On top of a robot's mast sits a small plastic camera head. A slim connecting part is wanted that holds it up and leads its cables down into the mast.
- Datum: the top face of the mast's end plate, which is aluminium, 8 mm thick, with a 16.3 mm hole.
- The head's underside is 36 mm above it. The head's floor is 5 mm thick and has three holes for M3 screws on a 32 mm circle, one of them toward the rear, and a 12 mm cable hole in the middle. The screws go in from above and reach 4.5 mm below the floor.
- Two cables, 3.2 and 2 mm thick, pass side by side.
- Load: a knock of 100 N from any side, 78 mm above the head's underside.
- Under the head, stay within 60 mm diameter.
- Indoors, in plain view; 200 a year.

Everything here is round and on one axis, so the neck is turned in one piece from 6061 bar, which also welds to the aluminium end plate.

A 16 mm spigot, 8 mm long, fills the plate's hole, and a 20 mm shoulder rests on top. The 11 mm bore passes both cables. The weakest section is the spigot: 100 N × 114 mm on 312 mm³ gives 37 MPa if it carried the knock alone, low enough for aluminium softened by welding.

At the top the neck widens to a 42 mm flange, 5 mm thick. That leaves 3.5 mm outside the three M3 threads, and the threads run through the whole flange, 0.5 mm further than the screws reach.

The part in build123d (millimetres):

```python
"""Neck."""

import math
from build123d import *

MAST_TOP = 1168
CAP_T = 8
HEAD_Z = 1212
NECK_D, NECK_BORE, NECK_SPIGOT, NECK_FLANGE, NECK_PCD = 20, 11, 16, (42, 5), 32
DOWN = (Align.CENTER, Align.CENTER, Align.MAX)
CUT = Mode.SUBTRACT


def circle_of(d, count, start=0):
    return [(d / 2 * math.cos(a := math.radians(start + 360 * k / count)), d / 2 * math.sin(a)) for k in range(count)]


def outline(corners):
    """A polygon; a corner (x, y, r) is rounded."""
    with BuildSketch() as sketch:
        turn = sum(a[0] * b[1] - a[1] * b[0] for a, b in zip(corners, [*corners[1:], corners[0]]))
        Polygon(*[c[:2] for c in corners][::1 if turn > 0 else -1], align=None)
        for x, y, r in (c for c in corners if len(c) == 3 and c[2]):
            fillet(sketch.vertices().sort_by_distance((x, y, 0))[0], r)
    return sketch.sketch


def chamfered(corners):
    """A turned section's corners (diameter, z) or (diameter, z, chamfer), as points (radius, z)."""
    points, result = [Vector(c[0] / 2, c[1]) for c in corners], []
    for k, (corner, p) in enumerate(zip(corners, points)):
        ends = [p + (q - p).normalized() * corner[2] for q in (points[k - 1], points[(k + 1) % len(points)])] if len(corner) == 3 else [p]
        result += [(e.X, e.Y) for e in ends]
    return result


def turn(corners):
    revolve(Plane.XZ * outline(chamfered(corners)), Axis.Z)


def face_up(z):
    return Plane.XY.offset(z)


def holes(plane, points, d, depth):
    with Locations(plane), Locations(*points):
        Cylinder(d / 2, depth, align=DOWN, mode=CUT)


NECK_L, NECK_SCREWS = HEAD_Z - MAST_TOP - CAP_T, circle_of(NECK_PCD, 3, 270)
NECK_SECTION = [(NECK_BORE, -CAP_T, 0.5), (NECK_SPIGOT, -CAP_T, 0.5), (NECK_SPIGOT, 0), (NECK_D, 0), (NECK_D, NECK_L - NECK_FLANGE[1]), (NECK_FLANGE[0], NECK_L - NECK_FLANGE[1], 1),
                (NECK_FLANGE[0], NECK_L, 0.3), (NECK_BORE, NECK_L, 0.5)]

with BuildPart() as neck:
    turn(NECK_SECTION)
    holes(face_up(NECK_L), NECK_SCREWS, 3, NECK_FLANGE[1])

result = neck.part
```
